The thumb of a hand-worn motion sensor turns about two axes, and this arm joins them. Origin: the rotation axis, along y; x runs away from the thumb, z outward.

- A fixed tongue, 5.5 thick from y -5.2 to 0.3, has an eye of 6.1 radius round that axis. Two dogs on it reach 10.5 radius, their stop faces 146° apart. Travel must be 70°.
- The rotation pin has 2.96 journals: one in this arm beyond y -5.5, one in a lid that closes at y 5.5.
- The second axis runs along z at x -31.5. Its pin's outer 2.96 journal runs in this arm, above z 4.9. A swivel arm, 5 thick from z 4.6 down and 10.5 wide, swings on it from 5 to 120° past y, toward the thumb. When it points along y, its hub lies 0.75 off the pin, away from the thumb, and its flank on the thumb's side leans in by 8°. A saddle on the thumb closes this end at z -4.5.
- Each axis has a sensor 11 wide and 2.1 thick on a board inside, with leads to the outside.

The thumb's root can push with 20 N, 36 from the rotation axis, along it or round it. Indoors; 100 a year.

I treat the arm as a housing with two open sides, one for each lid, because both sensors and pins go in from there. It is ABS, filament-printed lying on its outer side, so the layers run along the arm. Both bearings are reamed to 3 mm.

Rotation stops on a solid wedge left standing in the tongue's slot. Dogs 146° apart and 70° of travel make it 76° wide. Round the axis, 20 N × 36 mm gives 720 N mm, or 90 N at 8 mm radius. The contact is about 3.3 × 5.5 mm, so it carries 5 MPa.

Along the axis the same 720 N mm tilts the pin and loads the lid's bearing with about 57 N. Two press-fit holes for 2 mm dowels take that force, so the lid's screws need not.

A corner post ties the side wall to the rotation sensor's housing, where the two open sides meet. The swivel slot's ends are the second axis's stops. Two windows in the outer face pass the leads with their plugs.

The part in CadQuery (millimetres):

```python
"""Thumb arm."""

import math

import cadquery as cq

EDGE = 0.5  # broken edges
DOWEL_PRESS = 1.97
LID_PILOT = 1.1
LID_CLEAR = 1.6
LID_HEAD = 3
LID_SINK = 1.2
LID_SCREW_L = 5
TIP_ROOM = 0.6
CHEEK = 1.8
GAP = 0.3
SENSOR_W = 11
SENSOR_BACK = 6.5
SENSOR_T = 2.1
SENSOR_LEG = 1.2
BOARD_TOP = -9.7
SMALL_BOARD_T = 0.8
SENSOR_PLAY, BOARD_PLAY = 0.3, 0.2  # over the sensor and under its board: a lid clamps neither
SPIGOT, JOINT_T = 0.5, 13.4  # each lid enters its board's pocket, which locates the saddle's bearing; dowels locate the other lid's
BOARD_BACK = BOARD_TOP - SMALL_BOARD_T
LID_FACE = BOARD_BACK - BOARD_PLAY
PARTING = LID_FACE - SPIGOT
BORE_D = 3
SEAT_D = 5
LEAD_IN = 0.3
POCKET_PLAY = 0.2
BLOCK_R = 6.5
SWIVEL_T, SWIVEL_HUB_R = 5, 5.25  # the swivel arm's thickness, and the radius of its hub
SWIVEL_SHIFT, SWIVEL_TAPER = 0.75, 8  # the hub lies so far off its pin; from it the swivel arm's inner flank leans in by so many degrees
BAR_EDGE = 0.5
FLOAT = 0.2
ARM_L, ARM_W, ARM_TOP, ARM_DRUM_R, ARM_DRUM_X = 31.5, 15.4, 11, 8.5, -33
ARM_PAD_X, ARM_PAD_H = (-9, 7), 0.8  # the swelling over the rotation sensor
ARM_LID_END = -12.3
ARM_SOCKET_X = (-21.2, -16.6)
TURN_SOCKET_AT, TURN_SOCKET_ROOM, JUMPER_ROOM_X = (0.5, 9.9), 6.4, -8.8
ARM_SCREWS, ARM_SINK, ARM_BOSS_R = [(-37, 5), (-21.2, -5.4)], 0.8, 1.6  # each boss that stands in a pocket passes a notch in the board
TURN_SCREWS = [(0, -8.3), (-4.6, 10.1)]
ARM_TIE_AT = (-14.5, 2.8)  # a corner post ties the arm's side wall to the rotation sensor's housing, where the two lids meet
TURN_DOWELS, TURN_DOWEL_L = [(-3.7, -7.5), (3.7, -7.5)], 6  # ISO 2338 pins carry the 57 N on the arm lid's bearing
TONGUE_T = 5.5
TONGUE_R = 6.1
LONG_SEAT_D = 7
FORK_FACE = -0.2  # the inside of the fork's outer cheek, as a depth of the joint
TONGUE_TOP = FORK_FACE - GAP
STOP_R, STOP_ANGLE = 10.5, 38  # two dogs on the tongue meet the flanks of a solid wedge in the arm, 8 from the axis on average
ZH_PITCH = 1.5
ZH_HEAD = 1.5
ZH_PLUG_T = 3
SPLIT_RANGE = [(-8, 42), (-18, 22), (-22, 18), (-32, 8), (5, 120)]  # past 90 the thumb comes across the palm


def polar(radius, angle):
    return radius * math.cos(math.radians(angle)), radius * math.sin(math.radians(angle))


def turn(x, y, angle):
    """A point, turned about the origin."""
    c, s = polar(1, angle)
    return x * c - y * s, x * s + y * c


def span(xs, ys, zs, radius=0):
    """A block between two x, two y and two z."""
    block = cq.Workplane(origin=(xs[0], ys[0], zs[0])).box(xs[1] - xs[0], ys[1] - ys[0], zs[1] - zs[0], centered=False)
    return block.edges("|Z").fillet(radius) if radius else block


def post(x, y, zs, radius):
    """A round post between two z."""
    return cq.Workplane(origin=(x, y, zs[0])).circle(radius).extrude(zs[1] - zs[0])


def turned(*points):
    """A body turned about z, from the radii and heights of its outline."""
    return cq.Workplane("XZ").polyline(points).close().revolve(360, (0, 0, 0), (0, 1, 0))


def swing(width, hub, first, last, zs, offset=0, reach=22):
    """The slot in which a link swings: its two flanks are the stops."""
    low, high = offset - width / 2, offset + width / 2
    rim = [polar(1.6 * reach, first + k * (last - first) / 3) for k in (1, 2)]
    corners = [turn(0, low, first), turn(reach, low, first), *rim, turn(reach, high, last), turn(0, high, last)]
    slot = cq.Workplane(origin=(0, 0, zs[0])).polyline(corners).close().extrude(zs[1] - zs[0])
    return slot.union(post(0, 0, zs, hub + GAP))


def swivel_slot(first, last, zs, reach=22):
    """The slot in which a swivel arm swings, between two of its headings."""
    outer, inner = SWIVEL_HUB_R + SWIVEL_SHIFT, SWIVEL_HUB_R - polar(SWIVEL_SHIFT, SWIVEL_TAPER)[0]
    return swing(outer + inner, outer, first, last - SWIVEL_TAPER, zs, (inner - outer) / 2, reach)


def sensor_block(back, zs, play=0):
    r = SENSOR_W / 2 + play
    return (
        cq.Workplane(origin=(0, 0, zs[0]))
        .moveTo(r, 0)
        .lineTo(r, back + play)
        .lineTo(-r, back + play)
        .lineTo(-r, 0)
        .threePointArc((0, -r), (r, 0))
        .close()
        .extrude(zs[1] - zs[0])
    )


TURN_PLANE = cq.Plane(origin=(0, ARM_W / 2 - JOINT_T, 0), xDir=(0, 0, 1), normal=(0, -1, 0))
TURN_JOINT = cq.Location(TURN_PLANE)  # in the arm
SPLIT_JOINT = cq.Location((-ARM_L, 0, JOINT_T / 2), (0, 0, 1), -90)  # in the arm


def sensor_room(board, cheek=-CHEEK, seat=SEAT_D):
    """What a housing leaves free for pin, sensor and board; the board lies on the ledge round the sensor."""
    sensor = sensor_block(SENSOR_BACK + SENSOR_LEG, (PARTING, BOARD_TOP + SENSOR_T + SENSOR_PLAY), POCKET_PLAY)
    pin = turned(
        (0, PARTING),
        (seat / 2 + GAP, PARTING),
        (seat / 2 + GAP, cheek),
        (BORE_D / 2 + LEAD_IN, cheek),
        (BORE_D / 2, cheek + LEAD_IN),
        (BORE_D / 2, cheek + 3 * CHEEK),
        (0, cheek + 3 * CHEEK),
    )
    return board.union(sensor).union(pin)


def lid_screw_hole(sink=LID_SINK, room=TIP_ROOM):
    """Counterbore and clearance in the lid, pilot in the housing."""
    tip = -JOINT_T + LID_SINK + LID_SCREW_L + room
    return turned(
        (0, -JOINT_T),
        (LID_HEAD / 2, -JOINT_T),
        (LID_HEAD / 2, -JOINT_T + sink),
        (LID_CLEAR / 2, -JOINT_T + sink),
        (LID_CLEAR / 2, PARTING),
        (LID_PILOT / 2, PARTING),
        (LID_PILOT / 2, tip),
        (0, tip),
    )


ARM_SIDE, ARM_FLOOR = ARM_W / 2 - JOINT_T - PARTING, JOINT_T / 2 + PARTING  # the arm's two partings


def arm_body():
    """Thumb arm and both its lids as one."""
    fork = ARM_W / 2 - JOINT_T - TONGUE_TOP + TONGUE_T + GAP
    body = (
        cq.Workplane(origin=(0, 0, -JOINT_T / 2))
        .polyline([(ARM_DRUM_X, -ARM_W / 2), (BLOCK_R, -ARM_W / 2), (BLOCK_R, fork), (ARM_TOP, fork), (ARM_TOP, ARM_W / 2), (ARM_DRUM_X, ARM_W / 2)])
        .close()
        .extrude(JOINT_T)
        .union(post(ARM_DRUM_X, 0, (-JOINT_T / 2, JOINT_T / 2), ARM_DRUM_R))
    )
    body = body.edges("|Y").chamfer(3)
    body = body.faces(">Z").edges().filter(lambda e: e.Center().x < 0).chamfer(BAR_EDGE)
    pad = span(ARM_PAD_X, (fork + EDGE, ARM_SIDE), (JOINT_T / 2, JOINT_T / 2 + ARM_PAD_H), 2)
    body = body.union(pad.faces(">Z").edges().chamfer(BAR_EDGE))
    for x, y in ARM_SCREWS:
        body = body.cut(lid_screw_hole(ARM_SINK).translate((x, y, JOINT_T / 2)))
    for x, y in TURN_SCREWS:
        hole = lid_screw_hole(room=2 * TIP_ROOM).translate((x, y, 0))
        body = body.cut(hole.val().moved(TURN_JOINT))
    return body


def root_lid_zone(play=0):
    return span((-2 * ARM_L, ARM_LID_END - play), (-ARM_W, ARM_W), (ARM_FLOOR - JOINT_T, ARM_FLOOR))


def side_lid_zone(play=0):
    return span((ARM_LID_END - play, 2 * ARM_TOP), (ARM_SIDE, ARM_W), (-JOINT_T, JOINT_T))


def thumb_board(play=0):
    zs, room = (PARTING, BOARD_TOP), POCKET_PLAY - play
    return (
        sensor_block(ARM_L + ARM_LID_END - POCKET_PLAY, zs, play)
        .cut(post(-ARM_SCREWS[1][1], ARM_L + ARM_SCREWS[1][0], zs, ARM_BOSS_R + room))
        .cut(span((-SENSOR_W, room - ARM_TIE_AT[1]), (ARM_L + ARM_TIE_AT[0] - room, ARM_L), zs, 1 + room))
    )


def turn_board(play=0):
    (x, y), room = TURN_SCREWS[1], ARM_BOSS_R + POCKET_PLAY - play
    zs = (PARTING, BOARD_TOP)
    return sensor_block(-ARM_LID_END - POCKET_PLAY, zs, play).cut(span((-SENSOR_W, x + room), (y - room, ARM_L), zs, room))


roof, ledge = JOINT_T / 2 - CHEEK, JOINT_T / 2 + BOARD_TOP
arm = arm_body()
arm = arm.cut(root_lid_zone())
arm = arm.cut(side_lid_zone(POCKET_PLAY))  # the arm lid's end stands clear: its dowels place it
arm = arm.cut(sensor_room(turn_board(POCKET_PLAY), FORK_FACE, LONG_SEAT_D).val().moved(TURN_JOINT))

dowel_hole = turned(
    (0, PARTING),
    (DOWEL_PRESS / 2 + LEAD_IN, PARTING),
    (DOWEL_PRESS / 2, PARTING + LEAD_IN),
    (DOWEL_PRESS / 2, PARTING + TURN_DOWEL_L),
    (0, PARTING + TURN_DOWEL_L),
)
for x, y in TURN_DOWELS:
    arm = arm.cut(dowel_hole.translate((x, y, 0)).val().moved(TURN_JOINT))

arm = arm.cut(sensor_room(thumb_board(POCKET_PLAY)).val().moved(SPLIT_JOINT))

# the tongue's slot leaves the wedge that stops its dogs
tongue_slot = (
    cq.Workplane(TURN_PLANE)
    .workplane(offset=FORK_FACE)
    .moveTo(*polar(TONGUE_R + GAP, 90 + STOP_ANGLE))
    .lineTo(*polar(2 * STOP_R, 90 + STOP_ANGLE))
    .threePointArc(polar(2 * STOP_R, 270), polar(2 * STOP_R, 90 - STOP_ANGLE))
    .lineTo(*polar(TONGUE_R + GAP, 90 - STOP_ANGLE))
    .threePointArc(polar(TONGUE_R + GAP, 90), polar(TONGUE_R + GAP, 90 + STOP_ANGLE))
    .close()
    .extrude(-TONGUE_T - 2 * GAP)
)
arm = arm.cut(tongue_slot)

swivel_z = (-CHEEK - SWIVEL_T - 2 * GAP, -CHEEK)
swivel = swivel_slot(180 + SPLIT_RANGE[4][0], 180 + SPLIT_RANGE[4][1], swivel_z)
swivel = swivel.union(span((-2 * ARM_DRUM_R, EDGE - ARM_W / 2), (0, SWIVEL_HUB_R + SWIVEL_SHIFT), swivel_z))  # breaks the stop's outer edge
arm = arm.cut(swivel.val().moved(SPLIT_JOINT))

# for the thumb board's sockets
sockets = (
    span((SENSOR_BACK + SENSOR_LEG - ARM_L, ARM_LID_END), (-SENSOR_W / 2 + EDGE, SENSOR_W / 2 - EDGE), (ledge, roof))
    .cut(post(*ARM_SCREWS[1], (ledge, roof), ARM_BOSS_R))
    .cut(span((ARM_TIE_AT[0], 0), (ARM_TIE_AT[1], ARM_W), (ledge, roof), 1))
)
arm = arm.cut(sockets)

turn_z = (TURN_SOCKET_AT[0] - TURN_SOCKET_ROOM / 2, TURN_SOCKET_AT[0] + TURN_SOCKET_ROOM / 2)
arm = arm.cut(span((ARM_LID_END, -SENSOR_BACK - SENSOR_LEG - POCKET_PLAY), (-ZH_HEAD - 1, ARM_SIDE), turn_z))  # for the turn board's socket and plug
arm = arm.cut(span((ARM_LID_END, JUMPER_ROOM_X), (-SENSOR_W / 2 + EDGE, 0), turn_z))  # for that plug's lead and its slack

# the leads come out through these, which pass their plugs
for x, poles in zip(ARM_SOCKET_X, (3, 5)):
    lead = cq.Workplane(origin=(x, 0, JOINT_T / 2)).rect(ZH_PLUG_T + FLOAT + EDGE, (poles + 1) * ZH_PITCH + 2 * EDGE).extrude(-CHEEK)
    arm = arm.cut(lead)

result = arm
```
